Outer base rail of a tilting furnace's stand; it lies on the foundry floor and is bolted down there.

- Datum: x = 0 on the rail's centreline, y rearward from the furnace's front panel, z up from the floor.
- Two cross members, 50 high, butt against its inner side at x = 40, from y = 15 to 115 and 890 to 990. A brace meets the same side at 30°, from y = -271 to -171.
- A foot plate laps 9 mm onto its top at z = 50.
- A mould channel 80 wide crosses above it at y = -398. An M16 levelling bolt comes down there to z = 35, through a nut that is welded on the rail.
- Floor anchors are M16, at y = 150, 450 and 750. The holes in the concrete may be 10 mm out sideways.
- Load: half of 960 kg, or 4.7 kN, straight into the floor.
- Metal splashes, dust, 40 °C. 120 a year.

The rail has to join the base's cross members, reach forward under the mould channel and take the anchors. It lies on the floor, so the load hardly bends it. I use S235 rectangular tube, 80 x 50 x 4, sawn to 1,444 mm: stock that two welders can join without tooling, and as high as the cross members.

It runs from y = -447 to 997. The front end lies 9 mm ahead of the channel's edge, and the rear end 7 mm behind the last cross member.

The three anchor slots are 44 x 18 and lie across the rail, which gives each M16 anchor 14 mm to either side. They pass through both walls, so the anchor clamps the whole tube to the floor. But the nut bears on a wall 4 thick over a hollow 72 wide, and this wall can't take an M16 expansion anchor's usual 110 N m: that pulls with 110 / (0.2 x 0.016), or 34 kN. Even under a plate washer 30 x 60, about 84 mm of the wall's length carries the pull, and folds at 2 x 84 x 940 / 14.25, or 11 kN.

So I use bonded anchors, which need no high torque to set, tightened to 20 N m: 6.3 kN each, 57% of what folds the wall, and 19 kN on the rail. Under each nut goes a plate washer 30 x 60 x 10, its long side along the rail. It bridges the slot, and with the anchor 10 mm out it still clears the foot plate by 6 mm. Anchors and washers are fitted on site, so the model below has only the rail and its slots. 

At y = -398 only the top wall is drilled, 17.5 mm wide. The levelling bolt ends 15 mm below the rail's top, inside the hollow.

CAD program (build123d, mm):

```python
"""Side rail."""

from math import acos, sin, tan
from build123d import *

BASE_FRONT = -447
BASE_REAR = 997
BASE_H = 50
TUBE_WALL = 4
RAIL_W = 80
ANCHOR_Y, ANCHOR_SLOT = (150, 450, 750), (44, 18)
TRACK_Y = -398
PX = (1, 0, 0)
PY = (0, 1, 0)
UP = (0, 0, 1)
CUT = Mode.SUBTRACT


def raised(seats, height):
    return [s * Pos(0, 0, height) for s in seats]


def rounded(corners):
    """A face through corners (u, v), or (u, v, radius) where the corner is round."""
    points, stops, edges = [Vector(c[0], c[1]) for c in corners], [], []
    for k, (corner, p) in enumerate(zip(corners, points)):
        if len(corner) < 3 or not corner[2]:
            stops.append([p])
            continue
        back, on = (points[k - 1] - p).normalized(), (points[(k + 1) % len(points)] - p).normalized()
        half = acos(back.dot(on)) / 2
        leg = corner[2] / tan(half)
        stops.append([p + back * leg, p + (back + on).normalized() * corner[2] * (1 / sin(half) - 1), p + on * leg])
    for this, following in zip(stops, stops[1:] + stops[:1]):
        if len(this) == 3:
            edges.append(Edge.make_three_point_arc(*this))
        if (following[0] - this[-1]).length > 1e-6:
            edges.append(Edge.make_line(this[-1], following[0]))
    return Face(Wire(edges))


def rect(u0, u1, v0, v1, radius=0):
    return [(u0, v0, radius), (u1, v0, radius), (u1, v1, radius), (u0, v1, radius)]


def prism(corners, axis, start, end, mode=Mode.ADD):
    """Extrudes an outline along an axis; u and v are y and z along X, x and z along Y, x and y along Z."""
    plane, way = {"X": (Plane.YZ.offset(start), PX), "Y": (Plane.XZ.offset(-start), PY), "Z": (Plane.XY.offset(start), UP)}[axis]
    extrude(plane * rounded(corners), end - start, dir=way, mode=mode)


def rounds(seats, diameter, start, end, mode=Mode.ADD):
    """Cylinders along z of each place."""
    with Locations(*raised(seats, (start + end) / 2)):
        Cylinder(diameter / 2, abs(end - start), mode=mode)


def drill(seats, diameter, depth, above=0):
    rounds(seats, diameter, above, -depth, CUT)


def box_tube(u0, u1, v0, v1, wall, axis, start, end):
    prism(rect(u0, u1, v0, v1, 1.5 * wall), axis, start, end)
    prism(rect(u0 + wall, u1 - wall, v0 + wall, v1 - wall, 0.5 * wall), axis, start, end, CUT)


CLEAR = {3: 3.4, 4: 4.5, 5: 5.5, 6: 6.6, 8: 9, 10: 11, 12: 13.5, 16: 17.5}

with BuildPart() as part:
    box_tube(-RAIL_W / 2, RAIL_W / 2, 0, BASE_H, TUBE_WALL, "Y", BASE_FRONT, BASE_REAR)
    with BuildSketch():  # slots for bonded M16 floor anchors, tightened to 20 N m on plate washers 30 x 60 x 10
        with Locations(*[(0, y) for y in ANCHOR_Y]):
            SlotOverall(*ANCHOR_SLOT)
    extrude(amount=BASE_H, mode=CUT)
    drill([Pos(0, TRACK_Y, BASE_H)], CLEAR[16], 2 * TUBE_WALL)

result = part.part
```
